In the hinge of a hair straightener a torsion spring and a loop of heater wires lie side by side round the same pivot. Left alone, the moving spring would chafe the wires. We want one piece that centres the spring, separates the two, and stops the hinge's cheeks from being pressed together.

Datum: pivot axis, and the middle plane between the cheeks. The cheeks' inner faces are 15.6 mm apart at the axis; their draft narrows this to 15.51 mm at 4 mm from the axis toward their roots. A washer loads them toward each other with 30 N. The pivot is 5.93 mm in diameter. The spring's bore is 8.7 mm at its tightest, and the coil reaches 3.6 mm either side of the middle plane. The wires run in a 3.2 mm sleeve centred 6.1 mm from that plane, looping no closer than 4.9 mm to the axis. A second such sleeve, in line with the first, passes the axis at 10.7 mm. Nothing else comes within 13 mm on that side of the coil.

One per tool: 100,000 a year.

One turned-looking shape does all three jobs: a tube on the pivot with a flange between spring and wires. It is moulded in PA6-GF30, since the tube also works as a strut between the cheeks.

The tube is 15.4 mm long, 0.2 mm less than the space at the axis, and limits how far the cheeks can close. At 15.5 mm only 0.01 mm would be left at its edge nearest their roots, less than moulding can hold, so a tube on the long side would wedge the cheeks apart. 15.4 mm leaves 0.11 mm there, and it slips in. It is 8.2 mm across at the flange and narrows by 0.5° to each side, which leaves the spring free to tighten. The bore starts at 6.1 mm in the middle and widens toward both ends, so two core pins can meet there.

The flange is 19 mm across and only 0.8 mm thick. It stands from 3.7 to 4.5 mm off the middle plane, 0.1 mm clear of the coil and just touching the sleeve. It is also the parting line.

The part in CadQuery (millimetres):

```python
"""Spring holder."""

import math
import cadquery as cq

CHEEK_Y = 7.8
PIVOT_BORE = 6
HUB_D, HUB_L, GUARD_D, GUARD_Y = 8.2, 2 * CHEEK_Y - 0.2, 19, (3.7, 4.5)  # the spring's holder; its hub clears the cheeks' draft


def make_spring_holder():
    """Its hub carries the coil and keeps the cheeks apart; its flange keeps the harness off the spring."""
    slope = math.tan(math.radians(0.5))
    end = HUB_L / 2
    hub_r, guard_r = HUB_D / 2, GUARD_D / 2
    bore_r = (PIVOT_BORE + 0.1) / 2
    bore_end_r = bore_r + end * slope  # the bore widens from the middle to both ends
    return (
        cq.Workplane("XZ")
        .polyline(
            [
                (bore_r, 0),
                (bore_end_r, -end),
                (hub_r - (GUARD_Y[0] + end) * slope, -end),
                (hub_r, GUARD_Y[0]),
                (guard_r, GUARD_Y[0]),
                (guard_r, GUARD_Y[1]),
                (hub_r, GUARD_Y[1]),
                (hub_r - (end - GUARD_Y[1]) * slope, end),
                (bore_end_r, end),
            ]
        )
        .close()
        .revolve(360, (0, 0, 0), (0, 1, 0))
    )


result = make_spring_holder()
```
